- Carries one side of a patient's grip cradle and lets it tilt ±60°. The same piece serves both sides.
- Datum: tilt axis, distances outwards from the hand's centre.
- Cradle tube: Ø10, comes up from below square to the axis, centred at 62.
- Outer housing: face at 69.5. A Ø3 stop pin stands out of it to 66.5, above the axis on radius 12.4.
- Angle sensor rotor: Ø8 bore with a flat 3.5 from centre, between 70 and 75.
- Bearing: 6 × 13 × 5, from 75 to 80, then a 1.5 spacer ring. The pin must be held against pulling inwards.
- Thin wires run from the tube out through the pin's end.
- Loads: 80 N along the axis; 5 N·m at the tilt stops when the grip's top is pushed.
- 40 a year.

The tilt stop works this piece hardest: 5 N·m on a 12.4 mm radius is 400 N on the pin. An arc slot in the face, 3.2 wide and 3 deep, spans 120° and takes that force on 3 × 2.5 mm of wall, about 53 MPa. I choose 7075 for that wall and for the slender pin.

It is turned in one piece. The Ø30 head runs from 55 to 69 and leaves 0.5 mm to the housing. Then comes an Ø8.04 neck with a flat that keys the sensor's rotor, and an Ø6 pin for the bearing. The step between them, at 75, locates the inner ring. A circlip groove at 81.5 holds the stack from outside.

The tube is bonded into a Ø10.2 socket and pinned from the inner end. A Ø3 bore from the pin's tip meets the socket, so the wires pass through the tilt axis and hardly move.

CAD program (CadQuery, mm):

```python
"""Trunnion. z runs outwards along the tilt axis from the hand's centre; +x points down, along the cradle tube."""

from math import cos, radians, sin
import cadquery as cq

TILT = 60
GLUE = 0.2  # play on the diameter of a bonded spigot or socket
LEAD_IN = 0.4
B686 = (6, 13, 5)
STOP_R = 12.4
STOP_SLOT = 3.2
STOP_DEPTH = 3
TILT_CLIP_GROOVE, TILT_CLIP_WIDTH, TILT_SPACER = 5.7, 0.8, 1.5  # DIN 471, 6 x 0.7, on a ring that lifts it off the outer race and its lip
SENSOR = (8, 20, 5)
SENSOR_SHAFT = SENSOR[0] + 0.04
SENSOR_FLAT = 3.5
CRADLE_TUBE = 10
CRADLE_Y = 62
TILT_D = 30
TILT_Z = 69.5
TILT_SEAT = 75
TUBE_PIN, TUBE_PIN_AT = (2, 4), 10  # a pin clocks each bonded tube end
TRUNNION_FACE, TRUNNION_SOCKET, TRUNNION_BORE = TILT_Z - 0.5, 2.5, 3


def polar(r, angle):
    return r * cos(radians(angle)), r * sin(radians(angle))


TILT_CLIP = TILT_SEAT + B686[2] + TILT_SPACER
TRUNNION_BACK, TRUNNION_END = CRADLE_Y - 7, TILT_CLIP + 1.6


def turned(*corners):
    """A solid turned about z, from corners (diameter, z) of half its section."""
    points = [(d / 2, z) for d, z in corners]
    return cq.Workplane("XZ").polyline(points).close().revolve(360, (0, 0, 0), (0, 1, 0))


def arc_slot(r, width, start, span, z, depth):
    """A round-ended slot about z, sunk by depth from height z."""
    inner, outer = r - width / 2, r + width / 2
    middle, stop = start + span / 2, start + span
    return (
        cq.Workplane("XY", origin=(0, 0, z))
        .moveTo(*polar(outer, start))
        .threePointArc(polar(outer, middle), polar(outer, stop))
        .threePointArc(
            (polar(r, stop)[0] - width / 2 * sin(radians(stop)), polar(r, stop)[1] + width / 2 * cos(radians(stop))),
            polar(inner, stop),
        )
        .threePointArc(polar(inner, middle), polar(inner, start))
        .threePointArc(
            (polar(r, start)[0] + width / 2 * sin(radians(start)), polar(r, start)[1] - width / 2 * cos(radians(start))),
            polar(outer, start),
        )
        .close()
        .extrude(-depth)
    )


back, face, end, d, clip = TRUNNION_BACK, TRUNNION_FACE, TRUNNION_END, B686[0], TILT_CLIP

body = turned(
    (0, back),
    (TILT_D - 2 * 0.8, back), (TILT_D, back + 0.8),
    (TILT_D, face - LEAD_IN), (TILT_D - 2 * LEAD_IN, face),
    (SENSOR_SHAFT, face),
    (SENSOR_SHAFT, TILT_SEAT - 0.3), (SENSOR_SHAFT - 2 * 0.3, TILT_SEAT),
    (d, TILT_SEAT),
    (d, clip), (TILT_CLIP_GROOVE, clip),
    (TILT_CLIP_GROOVE, clip + TILT_CLIP_WIDTH), (d, clip + TILT_CLIP_WIDTH),
    (d, end - 0.3), (d - 2 * 0.3, end),
    (TRUNNION_BORE + 2 * LEAD_IN, end), (TRUNNION_BORE, end - LEAD_IN),
    (TRUNNION_BORE, CRADLE_Y), (0, CRADLE_Y),
)

sensor_flat = cq.Workplane("XY", origin=(SENSOR_FLAT, -d, face)).box(d - SENSOR_FLAT, 2 * d, TILT_SEAT - face, centered=False)
stop_slot = arc_slot(STOP_R, STOP_SLOT, 180 - TILT, 2 * TILT, face, STOP_DEPTH)

tube_socket = (
    cq.Workplane("YZ", origin=(TRUNNION_SOCKET, 0, CRADLE_Y))
    .circle((CRADLE_TUBE + GLUE) / 2)
    .extrude(TILT_D / 2 - TRUNNION_SOCKET)
)
wire_socket = cq.Workplane("YZ", origin=(TRUNNION_SOCKET, 0, CRADLE_Y)).circle(7 / 2).extrude(-(TRUNNION_SOCKET + 1.5))
pin_hole = cq.Workplane("XY", origin=(TUBE_PIN_AT, 0, back)).circle(TUBE_PIN[0] / 2).extrude(2.5)

result = body.cut(sensor_flat).cut(stop_slot).cut(tube_socket).cut(wire_socket).cut(pin_hole)
```
